In a servo's gearbox this small shaft takes torque from a wheel fixed on it and drives the next wheel. Heights are from the lower face of its own wheel's hub.
- Hub: z 0 to 2.1 mm. Its hole has the form of 8 teeth, module 0.4, 25 degrees, 3.59 mm across the tips.
- Driven wheel: 36 teeth, module 0.4, 25 degrees, shift -0.64, 8.7 mm away, z 2.3 to 4.8 mm. Ratio 4.5:1.
- Two bushes, bore 2 mm, 2.4 mm long, with faces at z -0.05 and 4.9 mm and mouths chamfered 0.25 mm.
- 0.35 N m at stall, which puts up to 170 N on a bush; 1,390 rpm unloaded.
- Runs in grease. 5,000 a year.

Eight teeth of module 0.4 leave a root circle of 2.52 mm. A bore for a 2 mm pin would leave 0.26 mm of wall, so the pinion is solid, with a journal at each end. It is turned and hobbed from 16MnCr5, case-hardened, and its journals are ground.

The shift of +0.4 keeps the 8 teeth free of undercut and suits the wheel at 8.7 mm.

Over the first 2.1 mm the teeth are turned down to 3.6 mm. They enter the hub 0.01 mm tight on the tips, and the full 4.2 mm teeth stop the press. The tooth form carries the torque.

The journals are 1.97 mm, with 0.03 mm running play. Their 0.25 mm root radius fits inside the bushes' mouths. At stall the upper journal's root bends at 170 N x 1.25 mm, about 280 MPa. The body is 4.85 mm long, which leaves 0.1 mm of end play.

The part in build123d (millimetres):

```python
"""Second pinion."""

from math import acos, atan2, cos, degrees, hypot, pi, radians, sin, tan
from typing import NamedTuple
from build123d import *

lead_in = 0.2


class Gear(NamedTuple):
    module: float
    teeth: int
    shift: float
    tip_d: float
    angle: float = 20
    backlash: float = 0.02

    @property
    def pitch_r(self):
        return self.module * self.teeth / 2

    @property
    def root_r(self):
        return self.pitch_r - (1.25 - self.shift) * self.module


class Stub(NamedTuple):
    """A pinion's own teeth, turned down to go into its wheel, and the drilled pilot of the wheel's hole."""
    d: float
    pilot: float

    @property
    def mouth(self):
        return self.d - stub_chamfer


class Bush(NamedTuple):
    bore: float
    length: float
    mouth: float

    @property
    def d(self):
        return self.bore + 2 * bush_wall

    @property
    def flange_d(self):
        return self.d + 2 * bush_flange_w


class Shaft(NamedTuple):
    """A pinion cut on its shaft: the journal at the stub's end is the near one, and root_r joins both to the pinion."""
    gear: Gear
    length: float
    stub: Stub
    stub_l: float
    bush: Bush
    near_l: float
    far_l: float
    root_r: float


second_pinion = Gear(0.4, 8, 0.4, 4.2, 25)
root_fillet = {20: 0.38, 25: 0.3}  # the hob's tip radius in modules, by pressure angle
second_root_r = 0.25
pin_bush = Bush(2, 2.4, second_root_r)
bush_wall = 0.75
bush_flange_w = 0.5
bush_proud = 0.1
running_play = 0.03
end_play = 0.05
gear_room_z = 35.6
second_stub = Stub(3.6, 2.7)
stub_chamfer = 0.15
tower_z = 30.45
hat_roof = 2.1
roof_z, stack_z = tower_z + bush_proud + end_play, gear_room_z - bush_proud - end_play
second_shaft = Shaft(second_pinion, stack_z - roof_z, second_stub, hat_roof, pin_bush, pin_bush.length, pin_bush.length, second_root_r)


def level(z):
    return Plane.XY.offset(z)


def toothed(gear, tip_d=None):
    """Involute teeth with the root fillets that the hob leaves, one tooth on +X; tip_d shortens them."""
    angle, step, tip, nose = radians(gear.angle), 2 * pi / gear.teeth, (tip_d or gear.tip_d) / 2, root_fillet[gear.angle] * gear.module
    thick = gear.module * (pi / 2 + 2 * gear.shift * tan(angle)) - gear.backlash
    nose_x = (pi * gear.module - thick) / 2 - (gear.pitch_r - gear.root_r) * tan(angle) - nose * (1 - sin(angle)) / cos(angle)

    def root(slope):
        """Radius and angle from the tooth's middle of what the hob's nose cuts where it has that slope."""
        x, y = nose_x + nose * sin(slope), gear.root_r + nose * (1 - cos(slope))
        lag = (gear.pitch_r - y) * tan(slope)
        return hypot(lag, y), step / 2 - (x - lag) / gear.pitch_r - atan2(lag, y)

    def flank(r):
        roll = acos(gear.pitch_r * cos(angle) / r)
        return r, thick / (2 * gear.pitch_r) + tan(angle) - angle - tan(roll) + roll

    def spots(polar, side, turn=0):
        return [(r * cos(turn + side * a), r * sin(turn + side * a)) for r, a in polar]

    hollow = [root((pi / 2 - angle) * k / 4) for k in (4, 3, 2)]
    rise = hollow[:1] + [flank(hollow[0][0] + (tip - hollow[0][0]) * k / 4) for k in range(1, 5)]
    with BuildLine() as tooth:
        Spline(spots(rise, -1))
        RadiusArc(spots(rise, -1)[-1], spots(rise, 1)[-1], -tip)
        Spline(spots(rise[::-1], 1))
        Spline(spots(hollow + [(gear.root_r, step / 2)], 1) + spots(hollow[::-1], -1, step))
    return Face(Wire([edge.rotate(Axis.Z, degrees(k * step)) for k in range(gear.teeth) for edge in tooth.edges()]))


def stubbed(gear, length, stub, stub_l):
    """A pinion's teeth, with the stub at the bottom; their full ends stop the press."""
    with BuildPart() as teeth:
        extrude(toothed(gear), length)
        with BuildSketch(Plane.XZ):
            Polygon((stub.d / 2 - stub_chamfer, 0), (gear.tip_d, 0), (gear.tip_d, stub_l), (stub.d / 2, stub_l), (stub.d / 2, stub_chamfer), align=None)
        revolve(axis=Axis.Z, mode=Mode.SUBTRACT)
    return teeth.part


def journal(bush, length, root_r):
    """A ground journal for that bush, up from z = 0, with a radius at its root."""
    r = (bush.bore - running_play) / 2
    with BuildPart() as pin:
        with BuildSketch(Plane.XZ):
            with BuildLine():
                Polyline((r + root_r, 0), (0, 0), (0, length), (r - lead_in, length), (r, length - lead_in), (r, root_r))
                RadiusArc((r, root_r), (r + root_r, 0), -root_r)
            make_face()
        revolve(axis=Axis.Z)
    return pin.part


shaft = second_shaft

with BuildPart() as part:
    add(stubbed(shaft.gear, shaft.length, shaft.stub, shaft.stub_l))
    for face, length in ((Plane.XY.reverse(), shaft.near_l), (level(shaft.length), shaft.far_l)):
        with Locations(face):
            add(journal(shaft.bush, length, shaft.root_r))

result = part.part
```
